A robot's tool shaft slides up through a nut, and something on the shaft has to stop it at the top of its travel.

- Shaft: hardened, hollow, 16 mm outside and 11 mm inside, with shallow ball grooves. At this end it may not be drilled or scored.
- The stop must come off by hand tools, since the shaft is fitted from above.
- It strikes the nut's flat end, 31 mm across with a 16 mm bore.
- Force: up to 400 N along the shaft, when the drive runs against it.
- At most 10 mm of shaft length is free for it.
- It is visible, just above the customer's gripper, and is touched often.
- One per robot, 1,000 a year.

A clamp collar holds by friction and leaves the hardened shaft unmarked. I turn it from stainless 303: it machines freely and needs no coating that hands would wear off.

One M3 screw of class 12.9 closes a 1 mm slit; a class 8.8 or stainless one would yield at the torque used here. Tightened to 2 N m it pulls with about 3.3 kN. With friction of 0.1 on both halves, the collar holds at least 2 × 0.1 × 3.3 kN = 0.66 kN, above the 400 N.

The screw sets the other sizes. It stands 10.8 mm from the axis, just outside the 16 mm bore. Its 5.5 mm head lies in a 6 mm notch, and an outside diameter of 30 mm brings it level with the rim. A thickness of 8 mm leaves 1 mm on each side of the notch. At 30 mm the collar also meets nearly the whole end of the nut. Chamfers of 0.5 mm break the turned outer edges. Milling alone would leave the notch and the slit with sharp edges where hands touch them, so I break those by 0.2 mm; 0.3 mm of rim remains between the notch and the chamfers. The thread runs out through the rim at a slant, and an abrasive brush rounds its mouth after tapping.

CAD program (CadQuery, mm):

```python
"""Lower collar."""

import cadquery as cq

LEAD_IN = 0.5
CLEAR = {3: 3.4, 4: 4.5, 5: 5.5, 6: 6.6, 8: 9}
QUILL_D = 16
COLLAR_T = 8
LOWER_COLLAR_D = 30
COLLAR_SLIT = 1
COLLAR_SCREW_X = 10.8
COLLAR_SEAT = 3.5
COLLAR_NOTCH = 6
COLLAR_EDGE = 0.2  # break of the milled edges that hands touch

COLLAR_SCREW = cq.Workplane("ZX", origin=(COLLAR_SCREW_X, COLLAR_SEAT, COLLAR_T / 2))
d = LOWER_COLLAR_D

r, b, c = d / 2, QUILL_D / 2, LEAD_IN
part = (
    cq.Workplane("XZ")
    .polyline([(b, 0), (r - c, 0), (r, c), (r, COLLAR_T - c), (r - c, COLLAR_T), (b + c, COLLAR_T), (b, COLLAR_T - c)])
    .close()
    .revolve(360, (0, 0), (0, 1))
)
part = part.cut(cq.Workplane("XY").box(d, COLLAR_SLIT, 2 * COLLAR_T, centered=(False, True, True)))

# Square bars, turned by 45 degrees, break the slit's edges on both faces and at the rim
bar = (COLLAR_SLIT + 2 * COLLAR_EDGE) / 2 ** 0.5
face_bar = cq.Workplane("XY").box(d, bar, bar, centered=(False, True, True)).rotate((0, 0, 0), (1, 0, 0), 45)
rim_bar = cq.Workplane("XY").box(bar, bar, 2 * COLLAR_T).rotate((0, 0, 0), (0, 0, 1), 45)
part = (
    part.cut(face_bar)
    .cut(face_bar.translate((0, 0, COLLAR_T)))
    .cut(rim_bar.translate((r, 0, COLLAR_T / 2)))
)

notch = COLLAR_SCREW.center(0, r).slot2D(2 * r + COLLAR_NOTCH, COLLAR_NOTCH, 90).extrude(r)
part = part.cut(notch)
rim = max(part.faces("%CYLINDER").vals(), key=lambda f: f.Area())
part = part.newObject(rim.innerWires()[0].Edges()).fillet(COLLAR_EDGE)  # the notch's mouth

result = part.copyWorkplane(COLLAR_SCREW).cboreHole(3, CLEAR[3], COLLAR_SEAT, d)
```
